A leg trainer's handset needs a wipeable front that can carry the markings for its six keys. It goes on the flat top of a plastic shell, and everything is measured from the cord end along the centre line. The flat is 25 wide at 12, 31 at 38, 38 at 70 and 42 at 100, and runs out at 118. Round keys of 6.4 diameter come through at 48 and 104 on the centre line, and at 38 and 58, 7.5 to either side; they stand 1.4 above the flat. Around the display, centred at 86, the shell has a raised frame, 19 long, 29 across and 0.6 high, with corners of 1.5 radius. Fingers press and wipe it daily, indoors. The yearly number is 3,000.

A flat sheet with holes is all this needs, so it is die cut from 0.3 mm PET and stuck to the shell. PET stands up to wiping. At 0.3 the sheet lies below the display's 0.6 frame, which shields the edge of the opening from fingernails, and the keys still stand 1.1 proud.

Key holes are 7.4, half a millimetre clear all round, so a sheet stuck slightly off never drags on a key. The display opening is 19.4 × 29.4, only 0.2 clear, and that frame also locates the sheet when it is applied. It doesn't quite square it: the sheet can still turn by 0.9°, which shifts the holes at 38 by 0.7, enough to touch the keys. So those two holes are lined up with the shell's own key holes before the sheet is pressed down.

The outline tapers with the flat, from 24 wide near the cord to 38.8 at 94, and stays inside it everywhere, because an edge over the shell's curve would lift. Large 17 mm corners follow the rounded head. The narrowest lands, beside the display and the keys at 38, are about 3 mm. The cord end has a V-shaped notch.

The part in CadQuery (millimetres):

```python
"""Face sheet."""

import cadquery as cq

KEYS = ((38, -7.5), (38, 7.5), (48, 0), (58, -7.5), (58, 7.5), (104, 0))
WINDOW_X = 86
WINDOW = (16, 26)
BEZEL_W = 1.5
FACE_T, FACE_KEY_HOLE, FACE_OUTLINE = 0.3, 7.4, ((12, -12, 2), (111, -21, 17), (111, 21, 17), (12, 12, 2), (21, 0, 6))

FACE_WINDOW = (WINDOW[0] + 2 * BEZEL_W + 0.4, WINDOW[1] + 2 * BEZEL_W + 0.4)

sheet = cq.Workplane("XY").polyline([(x, y) for x, y, _ in FACE_OUTLINE]).close().extrude(FACE_T)
for x, y, radius in FACE_OUTLINE:
    sheet = sheet.edges(cq.selectors.NearestToPointSelector((x, y, FACE_T / 2))).fillet(radius)

key_holes = cq.Workplane("XY").pushPoints(KEYS).circle(FACE_KEY_HOLE / 2).extrude(FACE_T)
window = (
    cq.Workplane("XY")
    .center(WINDOW_X, 0)
    .rect(*FACE_WINDOW)
    .extrude(FACE_T)
    .edges("|Z")
    .fillet(BEZEL_W)
)

result = sheet.cut(key_holes).cut(window)
```
